Design the bottom half of a folding drone arm, front left and rear right; 200,000 a year. Datum: hinge axis, x along the arm, z up from the split, mm.

- Hinge post: 4.2 across, z -5.75 to -2.5, on a 5.4 shoulder, 41 N sideways.
- Sprung stud: 1 mm tip, 65° flanks, 5 from the hinge, reaching z -4.86 when free. Clockwise from the arm it stands at 92.7° open and 204.7° folded in front, at 257.7° and 0.7° behind.
- Open stop: wall 6.3 from the hinge, 77.7° clockwise.
- Folded stop: rib behind the hinge, face through x -7.5, y -1, from 6.5 outward, top z -0.8; 62 N. At a rear corner the face lies along the arm; at a front one it is turned 9.7° and falls away toward the hinge.
- Motor: 8.5 across, x 16.5 to 36.5, z 0. Its warm air leaves here. Its two 0.8 leads run back inside the arm and up the hinge axis.
- Gears: pinion 4.3 across, x 38 to 41, z 0; crown gear's hub 3.1 across, x 43.3, down to z -2.4, and its shaft's 2.6 collar down to z -3.2.
- Bush: 3 across, x 43.3, z -3.35 to -4.85.
- Top half: 1.4 x 4 screws, down at x 13.2 from z 2 through a 1 mm web into a 3.3 socket, up at x 50 into a 2.9 foot reaching z -1.8.

Bearing, click seats, stop and motor clamp all come out of one ABS moulding, with no added parts.

The hinge bore is 4.4 mm in a 6.4 mm boss, for 0.2 mm of play on the post. Four dimples in the root's underside take the stud, two for a front corner and two for a rear one, so one tool serves both. Each is narrower at its end than the stud's tip, which therefore rides on the flanks and stays pressed without rattle.

A heel 2 mm wide and 4 high reaches 7.5 mm behind the hinge to meet the rib. At a rear corner the contact is 1.0 x 3.2 mm, so 62 N gives 19 MPa, below the yield of ABS. At a front corner the brief's rib face stands 9.7° off the heel, so only the heel's end edge touches, and it yields. The same side of the heel meets both ribs and can't lie flat on both as they stand, so the lower shell's designer is asked to turn the front rib's face 9.7° about x -7.5, y -1, to lie flat on the heel. There 0.7 x 3.2 mm then takes the 62 N at 28 MPa; a heel 3 mm high would have only 0.7 x 2.2 mm and 40 MPa, about the yield. Without the turned rib the front stop fails.

Two bands bored 8.41 mm grip the motor's ends. Between them six slots, 5 mm long, let the warm air out below. The collar screw bites 3 mm into a 3.2 mm boss. The tip screw's head lies under a 5 mm lug, whose 3.0 mm socket centres the top half's foot.

CAD program (CadQuery, mm):

```python
"""Arm lower B."""

from math import cos, radians, sin, tan
import cadquery as cq

DRAFT = 1  # degrees, on walls
RIB_DRAFT = 0.6  # degrees, on ribs, bosses and core pins
WALL = 1.2
RIB = 1
LEAD_IN = 0.3
PLAY = 0.2
SWEEP = 12.3
FOLD = {-1: 112, 1: 103}
ROOT_R, ROOT_H, ROOT_FLOOR = 6.3, 11, 1.6
ROOT_BEVEL = (1.2, 1.6)  # under the root's square corner, which it keeps off the rounded inside of the drone's body
POST_D = 4.2
POST_H = 3
HINGE_PLAY = 0.2
HEEL_R, HEEL_W, HEEL_H = 7.5, 2, 4  # the folded stop; its height makes up for the short contact at a front corner
DETENT_R = 5
DETENT_DEPTH = 0.5
DETENT_PRELOAD = 0.14
STUD_TIP = 1
DETENT_ANGLE = {-1: 105, 1: 270}  # from outboard toward the body's end; there the arm pushes the stud along its tongue
DIMPLE_FLANK = {-1: (60, 42), 1: (42, 60)}  # open, folded: flatter where the arm leaves by pushing the stud toward the tongue's root
ARM_L = 43.3
COLLAR_ROWS = [(1, 5.35, 5.4, 5), (5, 5.15, 5.4, 4.2), (8.5, 5.1, 5.4, 3.4), (12.5, 5.45, 5.5, 2.7), (16.8, 5.7, 5.65, 2.3)]
COLLAR_FLARE = [0.75, 0.55, 0.25, 0.05, 0]  # each row's shift toward the body's middle, by which the collar blends into the barrel
TUBE_ROWS = [(16, 5.4, 5.35), (20, 5.4, 5.35), (24, 5.45, 5.35), (28, 5.6, 5.35), (32, 5.85, 5.4), (36.5, 6.25, 5.45), (40.3, 6.55, 5.55)]
POD_W, POD_H, ARM_FULLNESS = 6.65, 5.6, 2.3
ARM_WALL, TUBE_WALL = 1.1, 0.95
GROOVE_AT = 19.8
GROOVE_PITCH = 2.6
GROOVES = 6
GROOVE_L = 7.6
GROOVE_W = 1.2
GROOVE_DEPTH = 0.4
VENT_AT, VENT_ANGLE, VENT_W, VENT_FROM, VENT_SILL = (38.6, 41.7), 42, 1.3, 3.1, 1.9
COLLAR_SCREW_AT, COLLAR_SCREW_SEAT = 13.2, 2
LUG_AT = 50
LUG_H = 3
LUG_D = 5
LUG_SPIGOT_D, COOLING_L = 2.9, 5
SMALL_PILOT = 1.1
SMALL_CLEAR = 1.6
SMALL_HEAD = 2.7
SMALL_BOSS = 3.2
MOTOR_D = 8.5
MOTOR_L = 20
MOTOR_AT, MOTOR_SEAT, MOTOR_BAND = 36.5, 8.41, 2  # its front face; the arm's two screws clamp it in a band at each end, which takes its torque also when warm
SHAFT_D = 1.46
BUSH_D = 3
BUSH_L = 1.5
BUSH_AT = 3.35
PRESS = 0.03  # by which the bush's seat is narrower than the bush


def lean(height, draft=DRAFT):
    return abs(height) * tan(radians(draft))


def post(x, y, d, tip, root):
    """A round boss or core pin, d across at its tip and wider toward its root."""
    return cq.Solid.makeCone(d / 2, d / 2 + lean(root - tip, RIB_DRAFT), abs(root - tip), cq.Vector(x, y, tip), cq.Vector(0, 0, root - tip))


def pin(x, y, d, z0, z1):
    """A short parallel seat or spigot, which needs no draft."""
    return cq.Solid.makeCylinder(d / 2, abs(z1 - z0), cq.Vector(x, y, min(z0, z1)))


def mouth(x, y, z, d, way):
    """The lead-in of a bore that is d across and runs from z along way (1 up, -1 down)."""
    return cq.Solid.makeCone(d / 2 + LEAD_IN, d / 2 - LEAD_IN, 2 * LEAD_IN, cq.Vector(x, y, z), cq.Vector(0, 0, way))


def polar(r, angle):
    return r * cos(radians(angle)), r * sin(radians(angle))


def detent_radius(below_tip, flank):
    return STUD_TIP / 2 + below_tip / tan(radians(flank))


def arm_section(x, w, h, fullness=ARM_FULLNESS):
    """Half a section of the arm, which runs on a little below the seam."""
    angles = [0, 12, 28, 45, 62, 78, 90]
    spokes = [(c / (c ** fullness + s ** fullness) ** (1 / fullness), s / (c ** fullness + s ** fullness) ** (1 / fullness)) for c, s in (polar(1, a) for a in angles)]
    right, turns = [(1, -0.25), *spokes], [-14, *angles]
    shares, steps = right + [(-s, t) for s, t in right[-2::-1]], turns + [180 - a for a in turns[-2::-1]]
    points = [cq.Vector(x, s * (w - t * lean(h, 2)), t * h) for s, t in shares]
    return cq.Wire.assembleEdges([cq.Edge.makeSpline(points, parameters=steps), cq.Edge.makeLine(points[-1], points[0])])


def collar(wall=0):
    sections = [arm_section(x, w - wall, h - wall, n).translate(cq.Vector(0, -flare, 0)) for (x, w, h, n), flare in zip(COLLAR_ROWS, COLLAR_FLARE)]
    return cq.Workplane(obj=cq.Solid.makeLoft(sections))


def tube(wall=0):
    """The tube and its pod, which ends in a dome."""
    w, h = POD_W - wall, POD_H - wall
    dome = [(ARM_L + w * sin(radians(a)), w * cos(radians(a)), h * cos(radians(a)) ** 0.85) for a in (0, 20, 38, 54, 68, 80)]
    sections = [arm_section(*row) for row in [(x, a - wall, b - wall) for x, a, b in TUBE_ROWS] + dome]
    return cq.Workplane(obj=cq.Solid.makeLoft(sections))


def stretch(x0, x1):
    """All of the arm's room between x0 and x1."""
    return cq.Workplane("YZ", origin=(x0, 0, 0)).rect(40, 40).extrude(x1 - x0)


def root_block(inset, height):
    """The root barrel; its one square corner fills the flank's notch and is the open stop."""
    r = ROOT_R - inset
    return (
        cq.Workplane("XY")
        .transformed(rotate=(0, 0, -SWEEP))
        .moveTo(r, 0)
        .lineTo(r, r)
        .lineTo(0, r)
        .threePointArc(polar(r, 225), (r, 0))
        .close()
        .extrude(height, taper=RIB_DRAFT)
    )


def vents():
    """Six cooling slots at the gears; mirrored with the rest of the half, they lie under them."""
    slot = (
        cq.Workplane("XY")
        .box(5, VENT_W, 6, centered=(False, True, False))
        .edges()
        .fillet(VENT_W / 2 - 0.1)
        .translate((VENT_FROM, 0, VENT_SILL))
    )
    places = [(x, side * 90) for x in VENT_AT for side in (1, -1)]
    places += [(ARM_L, side * VENT_ANGLE) for side in (1, -1)]
    return [slot.rotate((0, 0, 0), (0, 0, 1), angle).translate((x, 0, 0)) for x, angle in places]


def grooves():
    return (
        cq.Workplane("XY", origin=(0, 0, 2))
        .pushPoints([(GROOVE_AT + k * GROOVE_PITCH, 0) for k in range(GROOVES)])
        .slot2D(GROOVE_L, GROOVE_W, 90)
        .extrude(5)
        .cut(tube(GROOVE_DEPTH))
    )


def cooling_slots():
    """On the underside the middle of each groove is open, and lets the warm air out."""
    return (
        cq.Workplane("XY", origin=(0, 0, -2))
        .pushPoints([(GROOVE_AT + k * GROOVE_PITCH, 0) for k in range(GROOVES)])
        .slot2D(COOLING_L, GROOVE_W - 0.1, 90)
        .extrude(-5)
    )


def along_arm(d, x0, x1):
    return cq.Workplane(cq.Plane((x0, 0, 0), (0, 0, -1), (1, 0, 0))).circle(d / 2).extrude(x1 - x0)


def arm_half():
    """What the upper and the lower half have in common."""
    back = MOTOR_AT - MOTOR_L
    gear_room = (
        tube(TUBE_WALL)
        .intersect(stretch(MOTOR_AT + RIB + 0.1, 60))
        .cut(post(ARM_L, 0, BUSH_D + 1.9, BUSH_AT, POD_H + 1))
        .cut(post(LUG_AT, 0, LUG_D, -2, POD_H))
    )
    wire_room = collar(ARM_WALL).intersect(stretch(-10, back - RIB - 0.1))
    motor_room = (
        tube(TUBE_WALL)  # air flows round the can between the two bands that hold it
        .intersect(stretch(back + MOTOR_BAND, MOTOR_AT - MOTOR_BAND))
        .union(along_arm(MOTOR_SEAT, back - 0.1, MOTOR_AT + 0.1))
        .union(along_arm(MOTOR_D - 1.2, COLLAR_SCREW_AT + 1, back))
        .union(along_arm(MOTOR_D - 2, MOTOR_AT, MOTOR_AT + 2))
    )
    half = (
        collar()
        .union(tube())
        .intersect(cq.Workplane("XY").box(200, 200, 20, centered=(True, True, False)))
        .union(root_block(0, ROOT_H / 2))
    )
    for cutter in [grooves(), *vents()]:
        half = half.cut(cutter)
    # hollows for the leads, the motor, the gears and the bush
    for hollow in [root_block(ARM_WALL, ROOT_H / 2 - ROOT_FLOOR), wire_room, gear_room, motor_room]:
        half = half.cut(hollow)
    return (
        half.cut(pin(ARM_L, 0, BUSH_D - PRESS, BUSH_AT, BUSH_AT + BUSH_L))
        .cut(mouth(ARM_L, 0, BUSH_AT, BUSH_D - 0.3, 1))
        .cut(pin(ARM_L, 0, SHAFT_D + 3 * PLAY, BUSH_AT, POD_H + 1))
    )


def dimples():
    """Open and folded seats for the detent: one pair for a front corner, one for a rear corner. The stud's tip rides on their flanks."""
    deep = DETENT_DEPTH + DETENT_PRELOAD
    seats = [(DETENT_ANGLE[end] - SWEEP + turn, flank) for end in (-1, 1) for turn, flank in zip((0, FOLD[end]), DIMPLE_FLANK[end])]
    return [cq.Solid.makeCone(detent_radius(DETENT_DEPTH, flank), detent_radius(-DETENT_PRELOAD, flank), deep, cq.Vector(*polar(DETENT_R, angle), -ROOT_H / 2)) for angle, flank in seats]


def root_bevel():
    wide, high = ROOT_BEVEL
    return (
        cq.Workplane("YZ", origin=(2, 0, 0))
        .center(ROOT_R, -ROOT_H / 2)
        .polyline([(-1.1 * wide, -0.1 * high), (0.1 * wide, -0.1 * high), (0.1 * wide, 1.1 * high)])
        .close()
        .extrude(ROOT_R - 2)
        .rotate((0, 0, 0), (0, 0, 1), -SWEEP)
    )


def make_arm_lower_a():
    under, top = -ROOT_H / 2, COLLAR_SCREW_SEAT - RIB
    heel = (
        cq.Workplane("XY")
        .box(HEEL_R - ROOT_R + 0.6, HEEL_W, HEEL_H, centered=(False, True, False))
        .translate((-HEEL_R, 0, -HEEL_H))
    )
    lug = cq.Workplane(obj=post(LUG_AT, 0, LUG_D - 0.1, -LUG_H, 0)).edges("<Z").fillet(0.4)
    arm = arm_half().mirror("XY")
    # the bearing on the pivot post and the collar screw's boss
    for boss in [heel, lug, pin(0, 0, POST_D + 2.2, under + ROOT_FLOOR / 2, under + POST_H), post(COLLAR_SCREW_AT, 0, SMALL_BOSS, top, 0.6 - ROOT_H / 2)]:
        arm = arm.union(boss)
    for cutter in [pin(0, 0, POST_D + HINGE_PLAY, under, under + POST_H), mouth(0, 0, under, POST_D + 0.05, 1), *dimples(), root_bevel(), post(COLLAR_SCREW_AT, 0, SMALL_PILOT - 0.05, top - 5, top),
                   pin(LUG_AT, 0, LUG_SPIGOT_D + 0.1, WALL - LUG_H, 0), pin(LUG_AT, 0, SMALL_CLEAR, -LUG_H, 0), post(LUG_AT, 0, SMALL_HEAD + 0.4, -LUG_H, -POD_H), cooling_slots()]:
        arm = arm.cut(cutter)
    return arm


result = make_arm_lower_a().mirror("XZ")
```
